- Drives a rubber track on a small crawler; 600 a year.
- Track: T10 toothed belt, 80 mm wide, with 40 teeth to one turn of the wheel. A guide rib 6 mm wide runs along the middle of its inner face and reaches in to a radius of 57.7 mm.
- Shaft: 15 mm, with a 5 mm key 40 mm long at the middle of the belt's width, standing 2 mm proud.
- Along the shaft, 80 mm is free between a shoulder and a spacer.
- Torque: 9.3 N·m continuous, 18 N·m peak, both ways, at 100 rpm.
- Water and grit reach it all the time.
- The machine is carried by hand, so weight counts.

Teeth are the costly feature, and T10 bar is sold with them already cut. I saw 80 mm lengths of solid 40-tooth bar in aluminium 6061-T6, 125.2 mm across the tips, and face and ream them.

A groove 8 mm wide, turned down to a radius of 57.2 mm, gives the guide rib 1 mm each side and about 0.5 mm underneath.

Both faces are dished 36 mm deep on the mill, between a 42 mm hub and a rim of 55 mm inside radius. That removes 2 × 36 × π(55² − 21²) mm³, or about 1.6 kg a wheel. An 8 mm web stays in the middle, right behind the groove where the rim is thinnest. Under the tooth gaps the rim is 4.9 mm thick.

The keyway is broached through. At 18 N·m the key pushes with 18/0.0075 = 2,400 N, about 34 MPa on its straight flank. The aluminium is left bare.

CAD program (CadQuery, mm):

```python
"""Drive wheel."""

import cadquery as cq

EDGE = 0.5  # lead-in chamfers
JOURNAL = 15
KEY_W = 5
KEY_TOP = 2.3
TRACK_W = 80
WHEEL_TEETH = 40
WHEEL_R, WHEEL_GAP = 62.6, (6.4, 3.9, 2.7)  # solid T10 toothed bar; its tooth gap: mouth, floor, depth
WHEEL_RIM_R, WHEEL_HUB_D, WHEEL_WEB, DISH_FILLET = 55, 42, 8, 3  # dished on both faces
GUIDE_GROOVE_W = 8
GUIDE_GROOVE_R = 57.2


def tooth_gaps():
    """The gaps between the teeth, their flanks carried on past the tips."""
    mouth, floor, depth = WHEEL_GAP
    outer = 2 * mouth - floor  # width at one depth outside the tips
    gap = (
        cq.Workplane("XY", origin=(0, 0, -TRACK_W / 2))
        .polyline([(depth, -outer / 2), (depth, outer / 2), (-depth, floor / 2), (-depth, -floor / 2)])
        .close()
        .extrude(TRACK_W)
        .val()
    )
    return (
        cq.Workplane("XY")
        .polarArray(WHEEL_R, 180 / WHEEL_TEETH, 360, WHEEL_TEETH)
        .eachpoint(lambda loc: gap.moved(loc))
    )


def guide_groove(radius):
    return cq.Workplane("XY").circle(radius + 10).circle(radius).extrude(GUIDE_GROOVE_W / 2, both=True)


# bar with its chamfered bore
wheel = (
    cq.Workplane("XY", origin=(0, 0, -TRACK_W / 2))
    .circle(WHEEL_R)
    .circle(JOURNAL / 2)
    .extrude(TRACK_W)
    .edges(cq.selectors.RadiusNthSelector(0))
    .chamfer(EDGE)
)

# dish between hub and rim, rounded at the web
dish = (
    cq.Workplane("XY", origin=(0, 0, WHEEL_WEB / 2))
    .circle(WHEEL_RIM_R)
    .circle(WHEEL_HUB_D / 2)
    .extrude(TRACK_W)
    .faces("<Z")
    .edges()
    .fillet(DISH_FILLET)
)

keyway = cq.Workplane("XY").box(JOURNAL / 2 + KEY_TOP, KEY_W, TRACK_W, centered=(False, True, True))

result = (
    wheel.cut(tooth_gaps())
    .cut(guide_groove(GUIDE_GROOVE_R))
    .cut(dish)
    .cut(dish.mirror("XY"))
    .cut(keyway)
)
```
